At the tip of a robot's flipper, an idler turns between two cheeks. The outer cheek is part of a fork; you design the inner one, which comes off to change the idler. 160 a year; mud and stones.

Datum: the idler's axis, on the fork's pillar faces; s toward the tip, z toward the idler.
- Pillars: M4 threads at s −111, ±9 across, and at s −45 in the middle. The fork ends at s −117 and is 38 wide there.
- Axle: M5 thread in its end, at z 1. The bearing's inner ring, 12 to 15.8 across, also ends at z 1; its outer ring turns.
- The belt's teeth pass at radius 25 round the axis.
- Another belt runs past at z −11. Keep 5 clear of it.

This cheek takes 420 N of belt pull toward the axle and 160 N across.

Both loads lie in the plate's own plane, so a flat 5 mm plate of 6061-T6 is enough. At the front pillar 160 N × 45 mm bends it, and belt pull adds to that: together about 12 MPa beside the screw hole.

The outline follows the fork: 38 mm wide at the back, narrowing to a nose of 12 mm radius that stays well inside the belt's teeth.

A round boss, 14.4 mm across and 1 mm high, reaches the bearing. It touches only the inner ring, so the idler turns freely when the axle's screw is tight.

All four screws are countersunk. Their heads stay flush, and the neighbouring belt keeps its 6 mm of room.

A slot of 48 × 18 mm between the pillars saves weight. The plate is milled from both sides: boss from one, countersinks from the other.

The model, in FreeCAD:

```python
"""Tip plate. The inner cheek; z = 0 lies on the fork's pillars."""

import FreeCAD as App
import Part
from FreeCAD import Vector

FLIPPER_L = 246
FORK_FROM = 129
FORK_HALF = 19
FORK_NOSE = 12
CHEEK_IN, TIP_PLATE_T, IDLER_W = 21, 5, 40
TIP_SCREWS = [(FORK_FROM + 6, -9), (FORK_FROM + 6, 9), (201, 0)]
METRIC = {3: (0.5, 3.4, 2.5, 5.5), 4: (0.7, 4.5, 3, 7), 5: (0.8, 5.5, 4, 8.5), 6: (1, 6.6, 5, 10), 8: (1.25, 9, 6, 13), 10: (1.5, 11, 8, 16), 12: (1.75, 13.5, 10, 18)}


def countersink(shape, points, size, depth):
    """Clearance holes for ISO 10642 screws, upwards from the points."""
    for p in points:
        shape = shape.cut(Part.makeCylinder(METRIC[size][1] / 2, depth, p))
        shape = shape.cut(Part.makeCone(1.12 * size, size / 2, 0.62 * size, p))
    return shape


def fork_edge():
    """Outline of fork and tip plate, from the idler's axis; a third number rounds that corner."""
    back = FORK_FROM - FLIPPER_L
    return [(0, FORK_NOSE), (back + 50, FORK_HALF, 30), (back, FORK_HALF, 3), (back, -FORK_HALF, 3), (back + 50, -FORK_HALF, 30), (0, -FORK_NOSE)]


# Plate with a round nose
corners = [Vector(p[0], p[1], -TIP_PLATE_T) for p in fork_edge()]
nose = Part.Arc(corners[-1], Vector(FORK_NOSE, 0, -TIP_PLATE_T), corners[0]).toShape()
profile = Part.Wire(Part.makePolygon(corners).Edges + [nose])
plate = Part.Face(profile).extrude(Vector(0, 0, TIP_PLATE_T))
for x, y, radius in (p for p in fork_edge() if len(p) > 2):
    middle = Vector(x, y, -TIP_PLATE_T / 2)
    plate = plate.makeFillet(radius, [e for e in plate.Edges if e.CenterOfMass.distanceToPoint(middle) < 0.01])

# Boss towards the idler
plate = plate.fuse(Part.makeCylinder(7.2, CHEEK_IN - IDLER_W / 2))

# Slot, 48 x 18 overall
a, b = Vector(-95, -9, -TIP_PLATE_T), Vector(-65, -9, -TIP_PLATE_T)
c, d = Vector(-65, 9, -TIP_PLATE_T), Vector(-95, 9, -TIP_PLATE_T)
slot = Part.Wire([
    Part.LineSegment(a, b).toShape(),
    Part.Arc(b, Vector(-56, 0, -TIP_PLATE_T), c).toShape(),
    Part.LineSegment(c, d).toShape(),
    Part.Arc(d, Vector(-104, 0, -TIP_PLATE_T), a).toShape(),
])
plate = plate.cut(Part.Face(slot).extrude(Vector(0, 0, TIP_PLATE_T)))

plate = countersink(plate, [Vector(0, 0, -TIP_PLATE_T)], 5, 2 * TIP_PLATE_T)
plate = countersink(plate, [Vector(s - FLIPPER_L, t, -TIP_PLATE_T) for s, t in TIP_SCREWS], 4, TIP_PLATE_T)

result = plate
Part.show(result)
```
